- The bread-facing part of a hinged guard in a toaster slot. Four guards per toaster, 1,200,000 a year.
- Datum: z up from the guard's pivot axis, x along it from the middle.
- It is welded to two straight 2 mm wires along x, on the side away from the bread: the pivot at z = 0 and a rail at z = 98.
- When the guard is upright, the pivot axis is 17 mm from the slot's centre plane. The slot's mouth above is 35 mm wide.
- Bread: up to 25 mm thick, 125 mm long and 110 mm high. It comes down from above and must not catch.
- Room: x = ±76.5 between end walls, z from -7.6 to 140.
- Load: a closing spring of up to about 0.4 N.
- It stands in front of a 600 °C heater and should shade the bread little.

The guard must steady the bread without hiding it from the heater, which calls for thin wire rather than sheet. I bend all six uprights from one piece of 1.5 mm stainless 304, so its two ends both lie at the bottom, where they can't catch bread, and there is only one piece to load in the welding jig. One 5 mm radius serves the turns, so one bending tool is enough.

The uprights are 30 mm apart, and four of them touch a centred 125 mm slice. With the wire in front of its 2 mm rails, two upright guards leave 29 mm between them, enough for 25 mm bread.

From z = 122 the tops lean away from the bread by 13 degrees. At z = 138 the wire's inner face is 18.2 mm from the slot's centre, just behind the mouth's edge at 17.5 mm. A slice coming down therefore meets a slope, not a wire end.

The part in FreeCAD (millimetres):

```python
"""Grid wire."""

from math import radians, sin, tan
import FreeCAD as App
import Part
from FreeCAD import Vector

BOTH = (1, -1)
GRID_PITCH = 30
GRID_D = 1.5
GRID_BEND = 5
GRID_LOW = -4
GRID_HIGH = 138
GRID_KNEE, GRID_FLARE = 122, 13


def grid_path():
    """Six uprights in one wire, their tops flared along +y to lead the bread in; y = 0 is the middle of the straight wire, and the pivot's axis lies behind it at y = 1.75, z = 0."""
    upright = [(0, GRID_LOW), (0, GRID_KNEE), ((GRID_HIGH - GRID_KNEE) * tan(radians(GRID_FLARE)), GRID_HIGH)]
    return [Vector((k - 2.5) * GRID_PITCH, y, z) for k in range(6) for y, z in upright[:: BOTH[k % 2]]]


def rounded_wire(points, radius):
    """Open polyline through the points, with every corner rounded to the radius."""
    edges = []
    start = points[0]
    for before, corner, after in zip(points, points[1:], points[2:]):
        back = (before - corner).normalize()
        ahead = (after - corner).normalize()
        inward = (back + ahead).normalize()
        half = back.getAngle(ahead) / 2
        setback = radius / tan(half)
        arc_start = corner + back * setback
        arc_middle = corner + inward * (radius / sin(half) - radius)
        arc_end = corner + ahead * setback
        edges.append(Part.LineSegment(start, arc_start).toShape())
        edges.append(Part.Arc(arc_start, arc_middle, arc_end).toShape())
        start = arc_end
    edges.append(Part.LineSegment(start, points[-1]).toShape())
    return Part.Wire(edges)


points = grid_path()
path = rounded_wire(points, GRID_BEND)
profile = Part.Wire([Part.Circle(points[0], Vector(0, 0, 1), GRID_D / 2).toShape()])

result = path.makePipeShell([profile], True, False)
Part.show(result)
```
